- Basket over the inlet of a pool cleaner. It keeps debris of 2 mm and over, with at least 0.2 litres of room, and the owner rinses it out.
- It stands on a plate, the datum, inside a locating ring of 128.6 mm bore and 5 mm height. The plate is flat from radius 58 outward, and rises 2 mm from there to the inlet pipe. Any angle must do.
- Under it, on the axis, stand an inlet pipe 37.2 mm across and 13.5 mm high, and a flap that swings up to 52 mm, within radius 36, and within 24 above 21 mm.
- Four ribs 24.9 mm above the plate, outside radius 49, hold it down: two on each side, 48 mm apart. The ceiling further in is at 32 mm, but a shaft of 36 mm radius round the axis is free to 78 mm.
- Flow: 4 m³/h and more, upward. When full, it may take the pump's whole 0.3 bar.
- Its weight under water should help to hold the cleaner down. Chlorinated water.
- 50,000 a year.

The room is wide below and narrow above, so the basket rises in three round steps to 66.5 mm. That clears the flap and gives about 0.3 litres. Having no key, it fits at any angle.

PVC is chosen for its density, about 1.4: it sinks, where PP would float.

The 160 slots run out through the shoulders. Blades in a plain two-part mould can form them, with no slides. Each slot is short, so with draft it widens only from 1.0 to 1.4 mm and still stops 2 mm debris. Together they open about 25 cm², which leaves flow when many are covered.

If the filter blocks, 0.3 bar lifts it with 0.03 MPa × π × 60² ≈ 340 N against the ribs. The widest shoulder is 3.2 mm thick; how it bears that load between the ribs is still to be tested. A flat rim, 128 mm across, closes the foot on the plate.

The part in CadQuery (millimetres):

```python
"""Filter. A stepped basket over the inlet. Its slots run out through its shoulders, so that a plain two-part mould forms them; they are short, and flare only to 1.4."""

import math
import cadquery as cq

LOW_DRAFT = math.tan(math.radians(0.6))
PLATE_Z = 8.5
PLATE_T = 4
PLATE_TOP = PLATE_Z + PLATE_T
FILTER_RIM_R, FILTER_STEP_Z, FILTER_WALL, FILTER_TAPER = 64, 37, 3.2, 0.1
FILTER_TIERS = [(61, FILTER_STEP_Z, 80), (34.4, 58, 44), (28, 79, 36)]  # radius at the foot, height of the shoulder over the pool's floor (the plate's top is at PLATE_TOP), slots
SLOT_W, SLOT_FOOT = 1, 5.5


def turned(profile, rounds=()):
    """A solid of revolution about z from its corners (r, z); rounds: (corner, radius)."""
    section = cq.Sketch().polygon([*profile, profile[0]])
    for corner, radius in rounds:
        r, z = profile[corner]
        section = section.reset().vertices(cq.selectors.NearestToPointSelector((r, z, 0))).fillet(radius)
    return cq.Workplane("XZ").placeSketch(section.reset()).revolve(360, (0, 0, 0), (0, 1, 0))


def filter_tiers():
    """Each tier's radius at its foot and its shoulder, the heights of both over the rim's underside, and its slots."""
    feet = [PLATE_TOP, *(z for _, z, _ in FILTER_TIERS)]
    return [(r, r - (z - foot) * FILTER_TAPER, foot - PLATE_TOP, z - PLATE_TOP, slots) for (r, z, slots), foot in zip(FILTER_TIERS, feet)]


def filter_room():
    """The room in the filter, where the dirt stays."""
    steps = [corner for wide, narrow, low, high, _ in filter_tiers() for corner in ((wide - FILTER_WALL + 0.2, max(low - FILTER_WALL, 0)), (narrow - FILTER_WALL + 0.2, high - FILTER_WALL))]
    return turned([(0, 0), *steps, (0, steps[-1][1])], rounds=[(3, 2.5), (5, 1.5)])


steps = [corner for wide, narrow, low, high, _ in filter_tiers() for corner in ((wide, low or FILTER_WALL), (narrow, high))]
basket = turned(
    [(0, 0), (FILTER_RIM_R, 0), (FILTER_RIM_R - 0.03, FILTER_WALL), *steps, (0, steps[-1][1])],
    rounds=[(4, 1), (5, 0.8), (6, 1), (8, 1)],
).cut(filter_room())
for wide, narrow, low, high, count in filter_tiers():
    inside, flare = narrow - FILTER_WALL - 0.2, (high - low - SLOT_FOOT) * LOW_DRAFT
    slot = (
        cq.Workplane("YZ", origin=(inside, 0, 0))
        .polyline([(-SLOT_W / 2, low + SLOT_FOOT), (SLOT_W / 2, low + SLOT_FOOT), (SLOT_W / 2 + flare, high + 0.5), (-SLOT_W / 2 - flare, high + 0.5)])
        .close()
        .extrude(wide - inside + 1)
        .val()
    )
    slots = cq.Workplane("XY").polarArray(0, 180 / count, 360, count).eachpoint(lambda loc: slot.moved(loc))
    basket = basket.cut(slots)

result = basket
```
